Nine glass-filled nylon fan blades lie flat on an aluminium hub and turn at 2,370 rpm in wet air full of spray. Design the part that lies on their roots and spreads the force of the screws. The roots are 4.5 mm thick, spaced 40 degrees apart, and reach in to a radius of 58 mm, where they are 30 mm wide; at 105 mm they are 52 mm wide. Each has two M6 socket screws, at radii of 70 and 92 mm, tightened to about 3 kN. The hub's flange is 210 mm across, and its boss, 54 mm across, stands 9.5 mm above the roots. The yearly need is 200.

A 10 mm screw head set straight on nylon would press with 3,000 N on about 46 mm2, or 65 MPa, and the root would creep until the screw was loose. A disc over all nine roots spreads each screw's force at roughly 45 degrees through its 4 mm, from the 10 mm head to a circle 18 mm across. Less the hole, that is some 220 mm2 and about 14 MPa, near a fifth of the pressure, and the root creeps far less.

One ring does this better than nine small plates: it can't turn or fly off singly, and it stays balanced. It is 210 mm across, like the hub's flange. Its 54.5 mm bore fits over the boss with 0.25 mm all round, which centres it. The eighteen holes are 6.6 mm for M6.

At 4 mm the disc isn't stiff enough to press evenly on the whole root, but it carries the force well past the screw heads, and the boss still stands 5.5 mm proud of it. It is laser cut from 5052-H32 sheet, which resists the spray and adds little to the turning mass, then tumbled and anodised.

CAD program (CadQuery, mm):

```python
"""Clamp disc."""

import math
import cadquery as cq

FAN_HUB_R = 105
BLADES = 9
BLADE_SCREW_RS = (70, 92)
CLAMP_T = 4


def polar(r, degrees):
    return r * math.cos(math.radians(degrees)), r * math.sin(math.radians(degrees))


BLADE_SCREWS = [polar(r, 360 / BLADES * k) for k in range(BLADES) for r in BLADE_SCREW_RS]
FAN_HUB_BOSS = 27

disc = (
    cq.Workplane("XY")
    .circle(FAN_HUB_R)
    .circle(FAN_HUB_BOSS + 0.25)
    .extrude(CLAMP_T)
    .pushPoints(BLADE_SCREWS)
    .circle(3.3)
    .cutThruAll()
)

result = disc
```
